- A turbopump's rotor floats at its top between magnet rings. Under shock this pin must meet a safety bearing before anything else touches.
- Heights are from the floor of the cup in the rotor's aluminium shaft. Below the floor is a blind hole, 8 mm wide and 15 mm deep, with a narrower one beyond.
- Safety bearing: fixed, dry, 8 mm bore, from 4.8 to 9.8 mm. A nut with a 14 mm opening lies under it, from 3.1.
- The magnets have 0.5 mm of radial gap, the blades 1 mm. With the axis horizontal the rotor sags by up to 0.14 mm (estimate) and must still run free.
- Rotor: 3.3 kg, 37,800 rpm.
- The fitter must be able to hold the rotor still from above while the lower bearing's nut is turned.
- High vacuum: no trapped gas, no lubricant.
- Needed: 600 a year.

Play is what this part is for. A 7.6 mm journal in the 8 mm bearing leaves 0.2 mm all round: more than the 0.14 mm sag, less than the magnets' 0.5 mm.

At first contact the bearing stands still and the journal rubs at 3.8 mm × 3,958 /s = 15 m/s, without lubricant. The pin is therefore turned from stainless 420, which can be hardened, to 52 HRC here, and is then ground.

Its 8.04 mm shank is pressed into the shaft with 0.04 mm of interference, and a collar 11 mm wide sets its height on the cup's floor. The journal runs past both ends of the bearing.

A hexagon socket for a 4 mm key holds the rotor during assembly. Its corners leave 1.5 mm of wall in the journal; a 5 mm key would leave 0.9 mm. The socket joins a bore right through the pin, so the blind hole beneath can be pumped out.

CAD program (CadQuery, mm):

```python
"""Touchdown pin."""

import math

import cadquery as cq

PIN_SEAT, PIN_JOURNAL = (8.04, -12, 0), (7.6, 2, 11)  # diameter, from, to
PIN_HEX = 4


def half_section(*corners):
    """The half section of a round piece, from (radius, z) corners."""
    return cq.Workplane("XZ").polyline(corners).close()


def hexagon(across_flats, z=0):
    return cq.Workplane("XY", origin=(0, 0, z)).polygon(6, across_flats / math.cos(math.pi / 6))


def pin_section():
    (seat_d, foot, _), (d, root, tip) = PIN_SEAT, PIN_JOURNAL
    return half_section((2.4, foot), (3.6, foot), (seat_d / 2, foot + 1), (seat_d / 2, 0), (5.5, 0), (5.5, root - 0.5), (d / 2 + 0.5, root - 0.5),
                        (d / 2, root), (d / 2, tip - 1), (3.4, tip), (PIN_HEX / 2, tip), (PIN_HEX / 2, 0.15), (2.4, 0))


pin = (
    pin_section()
    .revolve(360, (0, 0, 0), (0, 1, 0))
    .cut(hexagon(PIN_HEX + 0.05).extrude(PIN_JOURNAL[2]))
)

result = pin
```
